Four motor coils in parallel must be joined to one supply lead carrying 36.2 A, with peaks of 95 A. Their ends are 1.32 mm copper wires that run parallel to the motor's axis at radius 66.8, at 5°, 95°, 185° and 275°. The lead ends in an M4 ring terminal at radius 69 and 90°, screwed on from the rear into a clinch nut that needs a 5.4 mm hole. Two other live terminals, 8 mm across, stand at the same radius 13.5° to each side. The part lies on a plastic tray whose rim is 110.1 mm across, inside an earthed 160 mm bore. Make 4,000 a year.

The joint is a flat ring with everything in one plane, so I laser-cut it from 1.21 mm copper sheet. It is 110.5 mm inside, to centre on the tray's rim, and 124 mm outside.

The band is 6.75 × 1.21 = 8.2 mm². Even if three coils drew their 27 A along one side, that would be 3.3 A/mm².

Each wire goes into an open fork, pressed in from outside through a 1 mm mouth into a 1.4 mm seat, then soldered. No wire has to be threaded. The terminal's pad is 12 mm wide and ends at radius 75, 5 mm from the bore. The fork at 95° is cut into the flank of that pad.

CAD program (CadQuery, mm):

```python
"""Phase ring V."""

import cadquery as cq

SLOTS = 12
FIRST_TOOTH = 90
LEAD_R = 66.8
LEAD_ANGLE = 5
RING_D, RING_IN_D, RING_T, FORK_W, FORK_SEAT, FORK_MOUTH, FORK_L = 124, 110.5, 1.21, 4.5, 1.4, 1, 2.5
TERMINAL_R, TERMINAL_W, CLINCH_HOLE = 69, 12, 5.4
PHASES = {"U": (1, 103.5), "W": (2, 76.5), "V": (0, 90)}  # front to rear: first coil, angle of the terminal

TOOTH_ANGLES = [FIRST_TOOTH + k * 360 / SLOTS for k in range(SLOTS)]


def mirrored(half):
    """Corners from one side of the x axis to the other."""
    return half + [(x, -y) for x, y in half[::-1]]


def bus_ring(forks, terminal=None):
    """A copper ring with an open fork at each of these angles, into which a coil's end is pressed from outside, and an eye for the terminal's nut."""
    ring = cq.Workplane("XY").circle(RING_D / 2).extrude(RING_T)
    fork = (
        cq.Workplane("XY")
        .box(LEAD_R + FORK_L, FORK_W, RING_T, centered=(False, True, False))
        .edges("|Z")
        .fillet(0.6)
    )
    for angle in forks:
        ring = ring.union(fork.rotate((0, 0, 0), (0, 0, 1), angle))
    if terminal is not None:
        plane = cq.Workplane("XY").transformed(rotate=(0, 0, terminal))
        eye = plane.center(TERMINAL_R / 2, 0).slot2D(TERMINAL_R + TERMINAL_W, TERMINAL_W).extrude(RING_T)
        hole = plane.moveTo(TERMINAL_R, 0).circle(CLINCH_HOLE / 2).extrude(RING_T)
        ring = ring.union(eye).cut(hole)
    ring = ring.cut(cq.Workplane("XY").circle(RING_IN_D / 2).extrude(RING_T))

    seat = cq.Workplane("XY", origin=(LEAD_R, 0, 0)).circle(FORK_SEAT / 2).extrude(RING_T)
    mouth = (
        cq.Workplane("XY", origin=(LEAD_R, 0, 0))
        .polyline(mirrored([(0, -FORK_MOUTH / 2), (FORK_SEAT, -FORK_MOUTH / 2), (3 * FORK_L, -FORK_W / 2)]))
        .close()
        .extrude(RING_T)
    )
    notch = seat.union(mouth)
    for angle in forks:
        ring = ring.cut(notch.rotate((0, 0, 0), (0, 0, 1), angle))
    return ring


phase = "V"
first_coil, terminal_angle = PHASES[phase]

result = bus_ring([a + LEAD_ANGLE for a in TOOTH_ANGLES[first_coil::3]], terminal_angle)
```
